Branches and stones would soon break the two work lamps at the front of a remote control mower, so this part shields both from above and in front while letting their light through. It sits on a level steel cross member 40 mm deep, whose top face and the machine's centreline are the datums. Each lamp is 72 mm wide, stands from 17 to 61 mm above that face with its middle 212 mm off the centreline, and has its lens 12 mm behind the member's front face. Two M8 bolts, 100 mm off the centreline, go down through the middle of the member. The part may reach 20 mm ahead of the member. It lives outdoors, and 600 are needed a year.

With both bolts between the lamps, a single strip can serve the pair. It lies flat on the cross member between its two bolts, climbs at a slant on each side and runs out level over the lamp, 77 mm above the member. That leaves 14 mm over each lamp. Two separate hoods would each need their own fixings.

In front of each lamp a face folds down from the roof and ends 1 mm above the member. Six slots, 6.5 mm high at 10 mm pitch, let light out and keep branches off the lens, about 20 mm behind. The back stays open for leads and cooling.

It is 2 mm DC01, laser-cut with its slots and folded six times on the brake, then powder coated. No weld is needed.

The part in CadQuery (millimetres):

```python
"""Lamp hoods. One strip rises over both lamps; a slotted face folds down in front of each.
x points forward, y to the machine's left, z up; the cross member's top face is z = 343, its front face x = 400, and the centreline y = 0."""

from math import atan2, tan
import cadquery as cq

SHEET = 2
M8_CLEAR = 9
WALL_FRONT = 400
RAIL_Z = 343
FRONT_TUBE = (40, 60, 2)  # deep, high, wall
FRONT_TUBE_X = WALL_FRONT - FRONT_TUBE[0] / 2
HOOD_X, HOOD_Z, HOOD_Y, HOOD_FOOT_Y, HOOD_BOLT_Y = (350, 410), 420, (171, 297), (122, 271), 100

rear, front, relief = HOOD_X[0], HOOD_X[1] - 2 * SHEET, HOOD_Y[0] + 5
deep, wide = HOOD_Z - 2 * SHEET - RAIL_Z - 1, HOOD_Y[1] - relief
leans = (relief - HOOD_FOOT_Y[0] - 4) / deep, (HOOD_Y[1] - HOOD_FOOT_Y[1]) / deep

# The left half of the strip, from the centreline out
foot, shoulder = (HOOD_FOOT_Y[0], RAIL_Z + SHEET), (HOOD_Y[0], HOOD_Z)
turn = atan2(shoulder[1] - foot[1], shoulder[0] - foot[0])
shift = SHEET * tan(turn / 2)
foot_under = (foot[0] + shift, foot[1] - SHEET)
shoulder_under = (shoulder[0] + shift, shoulder[1] - SHEET)
hoods = (
    cq.Workplane("YZ", origin=(rear, 0, 0))
    .polyline([
        (0, RAIL_Z + SHEET), foot, shoulder, (HOOD_Y[1], HOOD_Z),
        (HOOD_Y[1], HOOD_Z - SHEET), shoulder_under, foot_under, (0, RAIL_Z),
    ])
    .close()
    .extrude(front - rear)
)
for (y, z), radius in (
    (shoulder, 2 * SHEET), (shoulder_under, SHEET), (foot, SHEET), (foot_under, 2 * SHEET),
):
    corner = cq.selectors.NearestToPointSelector(((rear + front) / 2, y, z))
    hoods = hoods.edges("|X").edges(corner).fillet(radius)

bolt_hole = (
    cq.Workplane("XY", origin=(0, 0, RAIL_Z))
    .moveTo(FRONT_TUBE_X, HOOD_BOLT_Y)
    .circle(M8_CLEAR / 2)
    .extrude(SHEET)
)
hoods = hoods.cut(bolt_hole)

# The bend at the strip's front edge
bend_z = HOOD_Z - 2 * SHEET
bend = (
    cq.Workplane("YZ", origin=(front, 0, 0))
    .moveTo(relief, HOOD_Z - SHEET)
    .rect(wide, SHEET, centered=False)
    .revolve(90, (0, bend_z), (1, bend_z))
)

# The slotted face, drawn from its top outer corner: x inward, y down
face = (
    cq.Workplane(cq.Plane(origin=(HOOD_X[1], HOOD_Y[1], bend_z), xDir=(0, -1, 0), normal=(1, 0, 0)))
    .polyline([(0, 0), (wide, 0), (wide + leans[0] * deep, deep), (leans[1] * deep, deep)])
    .close()
)
for drop in range(12, 63, 10):
    a, b = 15 + leans[1] * drop, wide - 11 + leans[0] * drop
    face = face.moveTo((a + b) / 2, drop).slot2D(b - a, 6.5)
face = face.extrude(-SHEET)

hoods = hoods.union(bend).union(face)
result = hoods.mirror("XZ", union=True)
```
